This shell joins a prosthetic hand's wrist ring to the wearer's inner socket and houses the battery. Distances run back from its mouth, angles upward from the little finger's side.
- Ring: Ø50, 12 mm deep, Ø52 flange; countersunk M3 screws at 6 mm, 45/75/255/285°.
- Two latch slides end 24.7 mm above and below the axis, at 12.6 mm. Fingers must push both in by 1.7 mm; nothing may stand out.
- Battery: three 18.6 mm cells in a triangle, 51 long, from 44 mm, centred 3 mm below the axis, in 1 mm foam. A post on the inner socket presses on its back end, at 95 mm, through a foam pad.
- Switch (cutout 8.8 x 13.4) and Ø8 charging jack: little finger's side, at 103 mm.
- Inner socket: oval band 85.8 x 75.8, 12 mm below axis, to 179; bulkhead 83.4 x 71.6, 10 below, at 131; 2.9 mm screws at 173, 27/153/207/333° about the band's centre.

Load: 3 kg at the fingertips, 190 mm ahead. 300 a year, each shaped to one wearer.

No two shells are alike, so a mould would serve once. Sintered PA12 needs none, and paint gives the skin tone. The shell is a smooth 1.4 mm skin that grows from Ø53 at the ring to an 89 x 79 oval at the inner socket. Beside the latches, 3 kg at the fingertips gives 6,000 N mm on about 2,100 mm³, or 3 MPa.

The latch buttons are cut from the wall itself: two tongues, 9 mm wide and 22 long, freed by a 0.8 mm slit on three sides. They lie flush, with a shallow dent for a fingertip and a pad inside that meets the slide. Pushing one in by 1.8 mm strains its root by about 0.8%, which PA12 takes.

A cradle on three webs holds the front of the battery behind a lip. Switch and jack sit in a recess with a flat 2 mm floor. The bore for the ring is 50.3, which leaves room for sintering tolerance.

CAD program (CadQuery, mm):

```python
"""Forearm socket. x runs along the ring's axis toward the hand, y toward the little finger's side, z up; the mouth lies at x = -29."""

import math
import cadquery as cq

PX = (1, 0, 0)
NX = (-1, 0, 0)


def polar(radius, angle, centre=(0, 0)):
    return centre[0] + radius * math.cos(math.radians(angle)), centre[1] + radius * math.sin(math.radians(angle))


SINTER_GAP = 0.2  # play at each face of a sintered piece
SINK = 2.24  # ISO 10642 head, in diameters
SOCKET_MOUTH, SOCKET_BRIM, SOCKET_WALL = -29, -208, 1.4  # length and wall
LIMB_Z = -12
BRIM = (44.5, 39.5)
BULKHEAD = (-160, -10, 43.4, 37.5)
SOCKET_RINGS = [(SOCKET_BRIM, LIMB_Z, *BRIM), (-190, LIMB_Z, *BRIM), BULKHEAD, (-128, -6.5, 35.5, 33.5), (-107, -3.5, 31.5, 31), (-85, -2, 29, 29),
                (-55, -0.5, 27.5, 27.5), (-42, 0, 26.7, 26.7), (SOCKET_MOUTH, 0, 26.5, 26.5)]  # x, centre, half width, half height
SOCKET_ROWS = [(x, -w, w, z - h, z + h) for x, z, w, h in SOCKET_RINGS]
BRIM_SCREW_X, BRIM_SCREW_ANGLES = SOCKET_BRIM + 6, (30, 150, 210, 330)
RELEASE_ANGLES = (90, 270)
TONGUE_X = (-63, -41.2)
TONGUE_W = 9
TONGUE_SLIT = 0.8
TONGUE_R = 27.2
DENT_X, DENT_R, DENT_FLOOR = -44.8, 12, 26.45
CELL_D = 18.6
BATTERY_FRONT = -73
BATTERY_Z = -3
FOAM_T, CRADLE_WALL, CRADLE_LENGTH, CRADLE_LIP = 1, 1.1, 28, 3  # the foam is 1.5 thick before it is squeezed
PANEL_X, PANEL_Y, PANEL_Z, PANEL, PANEL_WALL = -132, 30, -6.5, (16, 33), 2
SWITCH_Z, SWITCH_CUTOUT, JACK_Z, JACK_D = PANEL_Z + 7.5, (8.8, 13.4), PANEL_Z - 8.5, 8
RING_D = 50
RING_BACK = -41
RING_SCREW_X, RING_SCREW_R, RING_SCREW_ANGLES = (RING_BACK + SOCKET_MOUTH) / 2, 26.3, (45, 75, 255, 285)
TANG_END = 24.7
TANG_W = 6


def side(x, y, z):
    """For sketches in x and z; a negative extrusion runs toward +y."""
    return cq.Workplane("XZ", origin=(x, y, z))


def rod(at, along, d, length):
    return cq.Solid.makeCylinder(d / 2, length, cq.Vector(*at), cq.Vector(*along))


def section(x, y0, y1, z0, z1):
    """The elliptical outline across x."""
    y, z, edges = (y0 + y1) / 2, (z0 + z1) / 2, []
    for high in (z1 - z, z0 - z):
        turns = [k * math.pi / 400 for k in range(401)]
        fine = [cq.Vector(x, y + (y1 - y) * math.cos(t), z + high * math.sin(t)) for t in turns]
        run = [0]
        for a, b in zip(fine, fine[1:]):
            run.append(run[-1] + (b - a).Length)
        points = [fine[0]]
        for k in range(1, 12):
            s = run[-1] * k / 12
            i = sum(r <= s for r in run) - 1
            points.append(fine[i] + (fine[i + 1] - fine[i]) * ((s - run[i]) / (run[i + 1] - run[i])))
        points.append(fine[-1])
        ways = [cq.Vector(0, 0, math.copysign(run[-1] / 12, sense * high)) for sense in (1, -1)]
        edges.append(cq.Edge.makeSpline(points, tangents=ways, parameters=list(range(13)), scale=False))
    return cq.Wire.assembleEdges(edges)


def even(rows, count):
    """Rows at even steps, on curves that pass through the given ones without overshooting them."""
    steps = [math.hypot(b[0] - a[0], max(abs(v - u) for u, v in zip(a[1:], b[1:]))) for a, b in zip(rows, rows[1:])]
    rates = [[(v - u) / h for u, v in zip(a, b)] for a, b, h in zip(rows, rows[1:], steps)]
    slopes = [rates[0], *([2 * p * q / (p + q) if p * q > 0 else 0 for p, q in zip(a, b)] for a, b in zip(rates, rates[1:])), rates[-1]]
    out = []
    for i in range(count):
        s, k = i * sum(steps) / (count - 1), 0
        while k < len(steps) - 1 and s > steps[k]:
            s, k = s - steps[k], k + 1
        t, h = s / steps[k], steps[k]
        out.append([(1 + 2 * t) * (1 - t) ** 2 * a + t * (1 - t) ** 2 * h * p + t * t * (3 - 2 * t) * b + t * t * (t - 1) * h * q
                    for a, b, p, q in zip(rows[k], rows[k + 1], slopes[k], slopes[k + 1])])
    return out


def body(rows, wall=0.0, count=20):
    """A smooth solid along x through rows (x, y0, y1, z0, z1), shrunk by wall."""
    slope = lambda k, i: (rows[min(k + 1, len(rows) - 1)][i] - rows[max(k - 1, 0)][i]) / (rows[min(k + 1, len(rows) - 1)][0] - rows[max(k - 1, 0)][0])
    laid = [[r[0], *(r[i] + wall * math.hypot(1, slope(k, i)) * (1 if i % 2 else -1) for i in range(1, 5))] for k, r in enumerate(rows)]
    laid[0][0] -= wall
    laid[-1][0] += wall
    return cq.Solid.makeLoft([section(*r) for r in even(laid, count)])


def battery_outline(x, grow):
    corners = [polar(CELL_D / math.sqrt(3), a) for a in (270, 30, 150)]
    return cq.Workplane("YZ", origin=(x, 0, BATTERY_Z)).polyline(corners).close().offset2D(CELL_D / 2 + grow)


def brim_places():
    """On the outside of the shell, and square to it."""
    return [cq.Plane((BRIM_SCREW_X, BRIM[0] * c, LIMB_Z + BRIM[1] * s), PX, (0, BRIM[1] * c, BRIM[0] * s))
            for c, s in (polar(1, a) for a in BRIM_SCREW_ANGLES)]


# seat of the ring, battery cradle and switch panel
cradle_length = CRADLE_LENGTH + FOAM_T + CRADLE_WALL
cradle = battery_outline(BATTERY_FRONT - CRADLE_LENGTH, FOAM_T + CRADLE_WALL).extrude(cradle_length)
ribs = (
    cq.Workplane("YZ", origin=(BATTERY_FRONT - CRADLE_LENGTH, 0, BATTERY_Z))
    .polarArray(26, 30, 360, 3)
    .rect(14, 1.2)
    .extrude(cradle_length)
)
panel = (
    side(PANEL_X, PANEL_Y - PANEL_WALL, PANEL_Z)
    .rect(PANEL[0] + 3, PANEL[1] + 3)
    .extrude(-12)
    .edges("|Y")
    .fillet(4.5)
)
fittings = (
    cradle.union(ribs)
    .union(panel)
    .union(cq.Workplane(obj=rod((SOCKET_MOUTH, 0, 0), NX, RING_D + 6, SOCKET_MOUTH - RING_BACK - 1)))
    .intersect(cq.Workplane(obj=body(SOCKET_ROWS, SOCKET_WALL / 2)))
)

socket = cq.Workplane(obj=body(SOCKET_ROWS)).cut(cq.Workplane(obj=body(SOCKET_ROWS, SOCKET_WALL))).union(fittings)
for x, grow in ((BATTERY_FRONT + FOAM_T, FOAM_T), (BATTERY_FRONT + 3, -CRADLE_LIP)):
    socket = socket.cut(battery_outline(x, grow).extrude(-40))
socket = (
    socket.cut(side(PANEL_X, PANEL_Y, PANEL_Z).rect(*PANEL).extrude(-12).edges("|Y").fillet(3))
    .cut(side(PANEL_X, PANEL_Y, SWITCH_Z).rect(*SWITCH_CUTOUT).extrude(PANEL_WALL))
    .cut(side(PANEL_X, PANEL_Y, JACK_Z).circle(JACK_D / 2 + SINTER_GAP).extrude(PANEL_WALL))
    .cut(cq.Workplane(obj=rod((SOCKET_MOUTH, 0, 0), NX, RING_D + 0.3, SOCKET_MOUTH - RING_BACK + 1)))
)

for angle in RELEASE_ANGLES:  # each tongue presses one latch slide
    level = lambda r: cq.Workplane(cq.Plane((0, *polar(r, angle)), PX, (0, *polar(1, angle))))
    tang = (
        level(TANG_END + 0.1)
        .moveTo(TONGUE_X[1] - 2.5, -TANG_W / 2)
        .lineTo(TONGUE_X[1] + 0.4, -TANG_W / 2)
        .lineTo(TONGUE_X[1] + 0.4, TANG_W / 2)
        .lineTo(TONGUE_X[1] - 2.5, TANG_W / 2)
        .close()
        .extrude(1.2)
    )
    dent = side(DENT_X, *polar(DENT_FLOOR + DENT_R, angle)).sphere(DENT_R)
    inner, outer = TONGUE_W / 2, TONGUE_W / 2 + TONGUE_SLIT
    back, tip = TONGUE_X
    slit = (
        level(TONGUE_R)
        .polyline([(back, -outer), (tip + TONGUE_SLIT, -outer), (tip + TONGUE_SLIT, outer), (back, outer),
                   (back, inner), (tip, inner), (tip, -inner), (back, -inner)])
        .close()
        .extrude(3.5, both=True)
    )
    socket = socket.union(tang).cut(dent).cut(slit)

for place in brim_places():
    socket = socket.cut(cq.Workplane(place).circle(1.55).extrude(3, both=True))

for angle in RING_SCREW_ANGLES:
    head = (RING_SCREW_X, *polar(RING_SCREW_R, angle))
    rim = 3 / 2 * SINK
    sink = cq.Solid.makeCone(rim, 3 / 2 - 0.2, rim - 3 / 2 + 0.2, cq.Vector(*head), cq.Vector(0, *polar(-1, angle)))
    socket = socket.cut(cq.Workplane(obj=rod(head, (0, *polar(1, angle)), 3 * SINK, 1))).cut(cq.Workplane(obj=sink))

result = socket
```
